A fridge door needs a soft magnetic seal all round; this is one of its two upright lengths. It is pushed into a groove in the door's back: 4 mm wide at the mouth, 7 mm behind 1.2 mm thick lips, 4.8 mm deep overall. The grooves of the top and bottom lengths lie 1382 mm apart, centre to centre, and the corners are to be welded into a ring.

The cabinet's steel face is 10 mm from the door's back and may be out by 1.5 mm either way. The length must hold a loose magnet strip of 9 x 3 mm, which pulls with about 30 N/m, and seal toward the cold side. It must stay soft when cold. 6,000 are needed a year.

Welded corners ask for a thermoplastic, and the seal has to flex, so I take TPE of 65 Shore A, extruded and cut at 45 degrees. Each corner weld melts off about 3 mm of gasket, half of it from each length. Cut at the finished 1382 mm, this one would come out 3 mm short, so the program draws it as it is cut, 1385 mm along the middle of the groove.

A dart holds it in the groove. Its thin barbs fold to pass the 4 mm mouth, then spread to 6.8 mm and hook 1.4 mm behind each lip.

The magnet lies in a 9.4 x 3.4 mm pocket, with 0.7 mm of TPE between it and the steel. Between pocket and dart are pleats, 0.6 mm thick and 4.5 mm deep, which let the magnet follow an uneven face. They must yield to a pull of only 30 N/m, so they are kept thin; the full 1.5 mm each way is to be tested.

On the cold side a lip, 0.5 mm thick at its tip, stands 0.6 mm past the face and is pressed back when the door shuts. A stiffer lip would use up the magnet's pull.

The part in FreeCAD (millimetres):

```python
"""Long gasket, as cut, before its corners are welded.

x runs inward from the door's edge, with the middle of the groove at x = 16.
y = 0 is the door's back, and +y points to the cabinet. z runs along the gasket from its middle.
"""

import FreeCAD as App
import Part
from FreeCAD import Vector

BREAKER_TAIL = 18
DOOR_H = 1414
DOOR_BACK = -10
INNER_T = 1.2
GASKET_U = 16
GROOVE_W = 7
GASKET_SQUEEZE = 0.6
PLEAT_T, PLEAT_DEPTH, PLEAT_RISE = 0.6, 4.5, 1.25  # the gasket's bellows, in TPE of 65 Shore A
STRIP_W, STRIP_T, STRIP_Y, STRIP_PLAY = 9, 3, 6.3, 0.4  # magnet strip in the gasket
WELD_LOSS = 3  # the corner welds melt off half of this at each end
SIDES = (-1, 1)

length = DOOR_H + WELD_LOSS
reach = length / 2 + BREAKER_TAIL


def bar(points, origin=(0, 0, 0)):
    """A bar along the gasket with the given outline."""
    corners = [Vector(*origin) + Vector(x, y, -reach) for x, y in points]
    outline = Part.makePolygon(corners + corners[:1])
    return Part.Face(outline).extrude(Vector(0, 0, 2 * reach))


def gasket_bar():
    """The gasket's full section as a bar, before its ends are mitred."""
    u, barb, height = GASKET_U, GROOVE_W / 2 - 0.1, -DOOR_BACK
    chamfer = 2.5
    body = bar([
        (u - 8, 0),
        (u + 8, 0),
        (u + 8, height - chamfer),
        (u + 8 - chamfer, height),
        (u - 8 + chamfer, height),
        (u - 8, height - chamfer),
    ])
    dart = [(1, 0), (1, -2.9), (barb - 0.8, -INNER_T), (barb, -INNER_T), (barb, -1.6), (0.7, -4.5)]  # thin barbs, which fold to pass the groove's mouth
    body = body.fuse(bar([(u - x, y) for x, y in dart] + [(u + x, y) for x, y in dart[::-1]]))
    body = body.fuse(bar([(u + 7.3, 7), (u + 8, 7), (u + 10, height + GASKET_SQUEEZE), (u + 9.5, height + GASKET_SQUEEZE)]))  # sealing lip

    # pleated bellows, which let the magnet follow the cabinet's face
    middle = (u, STRIP_Y / 2, 0)
    side, room = 8 - PLEAT_T, STRIP_Y / 2 - 1
    half = [(side, -room), (side - PLEAT_DEPTH, PLEAT_RISE - room), (side - PLEAT_DEPTH, room - PLEAT_RISE), (side, room)]
    body = body.cut(bar(half + [(-x, -y) for x, y in half], middle))
    mouth = room - PLEAT_T * (1 - PLEAT_RISE / PLEAT_DEPTH)
    for s in SIDES:
        notch = [
            (s * 8, mouth),
            (s * (8 - PLEAT_DEPTH), mouth - PLEAT_RISE),
            (s * (8 - PLEAT_DEPTH), PLEAT_RISE - mouth),
            (s * 8, -mouth),
        ]
        body = body.cut(bar(notch, middle))

    pocket_w = STRIP_W + STRIP_PLAY
    pocket = Part.makeBox(
        pocket_w, STRIP_T + STRIP_PLAY, 2 * reach,
        Vector(u - pocket_w / 2, STRIP_Y - STRIP_PLAY, -reach),
    )
    return body.cut(pocket)


# both ends are mitred at 45 degrees
end, width = length / 2, 2 * GASKET_U
outline = Part.makePolygon([
    Vector(0, -20, -end),
    Vector(width, -20, width - end),
    Vector(width, -20, end - width),
    Vector(0, -20, end),
    Vector(0, -20, -end),
])
mitres = Part.Face(outline).extrude(Vector(0, 40, 0))

result = gasket_bar().common(mitres).removeSplitter()
Part.show(result)
```
